- Magnetises one pole of a two-phase stepper motor; four in series make a phase.
- Current 3 A from a 24 V chopping drive. At least 65 ampere-turns a pole, and at most 1 ohm a phase.
- Datum: motor axis and the middle of the 54 mm stack.
- Insulated pole: inside the stack, the wire must stay 4.18 mm or more from the pole's centre plane, and between 20.13 and 23.97 mm from the axis, measured along the pole.
- The neighbouring pole is 45° away and has the same coil.
- A wiring board lies 5.6 to 6.4 mm beyond the stack's rear end. Both ends pass through it, 19.4 mm from the axis along the pole, at -4.5 and +5.78 mm from its centre plane.
- The insulation covers each end of the stack 0.6 mm thick. At the rear it has a notch 0.64 mm wide under each of the two holes, which grips the wire's end and holds it upright.
- An insulating film lies 7.15 mm beyond the stack's rear end; the wire's ends must stop short of it.
- The slots are closed but for a narrow mouth at the bore.
- 160,000 a year.

The room is 3.84 mm deep along the pole. Enamelled copper of 0.6 mm, laid at a pitch of 0.64 mm, fills it with exactly six rows. Six layers, with five turns in the first and four in each of the others, give 25 turns, or 75 ampere-turns at 3 A.

A mean turn is about 0.139 m, so 3.5 m of wire with a section of 0.283 mm², the ends included, has 0.21 ohm. Four make 0.84 ohm. Each coil loses 1.9 W cold.

The slots open only at the bore, so a needle winds the wire directly on the pole. It steps on by one row in the two front bends of each turn, which keeps the wire straight inside the slot.

The row nearest the bore is kept free for the two ends. They leave at the rear, lean inwards to 19.4 mm and stand up to 7 mm beyond the stack, 0.6 mm through the board for soldering. The end turns stop at 4.6 mm, 1 mm below the board.

The model, in CadQuery:

```python
"""Coil."""

import math
import cadquery as cq

SHEET = 0.5
STATOR_SHEETS = 108  # the die gauges the strip and adds or drops a sheet, so the stack comes within 0.25
STACK_L = STATOR_SHEETS * SHEET
WIRE_NOTCH_AT = 19.4
WIRE_D, ENAMEL = 0.6, 0.015
WIRE_PITCH = 0.64
LAYERS, ROWS = 6, 6
FIRST_ROW = 20.45  # from the axis
FIRST_LAYER = 4.5  # from the middle of the pole
FIRST_END_TURN = 1.05  # from the end of the stack
FIRST_BEND_R = 0.9
LEAN_FROM, LEAN_TO, TAIL = 1.2, 3.4, 7  # from the end of the stack: where an end leans into its notch, and where it is cut
COIL_START = (-FIRST_LAYER, WIRE_NOTCH_AT)
COIL_FINISH = (FIRST_LAYER + 2 * WIRE_PITCH, WIRE_NOTCH_AT)


def coil_bends():
    """The square bends of the wire round the top pole, as (x, z, radius, row before, row after); the middle of the stack is z = 0."""
    bends, row = [], 0
    for layer in range(LAYERS):
        x, z, r = (v + layer * WIRE_PITCH for v in (FIRST_LAYER, STACK_L / 2 + FIRST_END_TURN, FIRST_BEND_R))
        rows = range(row + 1, ROWS) if layer % 2 == 0 else range(row - 1, 0, -1)
        for after in rows:
            between = (row + after) / 2
            step = WIRE_PITCH * (after == rows[-1])  # the last turn of a layer steps out to the next
            if step and layer == LAYERS - 1:
                return [*bends, (-x, -z, r, row, 0), (COIL_FINISH[0], -z, r, 0, 0)]
            bends += [(-x, -z, r, row, between), (x, -z, r, between, after), (x, z, r, after, after), (-x - step, z, r, after, after)]
            row = after


def coil_end(x):
    """The way of one end, from the slot up through its notch."""
    top = STACK_L / 2
    return [
        cq.Vector(x, FIRST_ROW, top),
        cq.Vector(x, FIRST_ROW, top + LEAN_FROM),
        cq.Vector(x, WIRE_NOTCH_AT, top + LEAN_TO),
        cq.Vector(x, WIRE_NOTCH_AT, top + TAIL),
    ]


def make_coil():
    headings = [cq.Vector(0, 0, -1), cq.Vector(1, 0, 0), cq.Vector(0, 0, 1), cq.Vector(-1, 0, 0)]
    start, finish = coil_end(COIL_START[0]), coil_end(COIL_FINISH[0])
    here = start[0]
    way = cq.Wire.makePolygon(start[::-1]).fillet(FIRST_BEND_R).Edges()
    for k, (x, z, r, *rows) in enumerate(coil_bends()):
        come, go = headings[k % 4], headings[(k + 1) % 4]
        entry, leave = (cq.Vector(x, FIRST_ROW + row * WIRE_PITCH, z) + along * r for row, along in zip(rows, (-come, go)))
        way.append(cq.Edge.makeLine(here, entry))
        if rows[0] == rows[1]:
            way.append(cq.Edge.makeTangentArc(entry, come, leave))
        else:
            rise = cq.Vector(0, leave.y - entry.y, 0)
            helix = [entry + (come * math.sin(t * math.pi / 2) + go * (1 - math.cos(t * math.pi / 2))) * r + rise * t for t in (0.25, 0.5, 0.75)]
            way.append(cq.Edge.makeSpline([entry, *helix, leave], tangents=[come, go]))
        here = leave
    way += cq.Wire.makePolygon([here, *finish[1:]]).fillet(FIRST_BEND_R).Edges()
    return (
        cq.Workplane("XY", origin=start[-1].toTuple())
        .circle(WIRE_D / 2 + ENAMEL)
        .sweep(cq.Wire.assembleEdges(way), transition="transformed")
    )


result = make_coil()
```
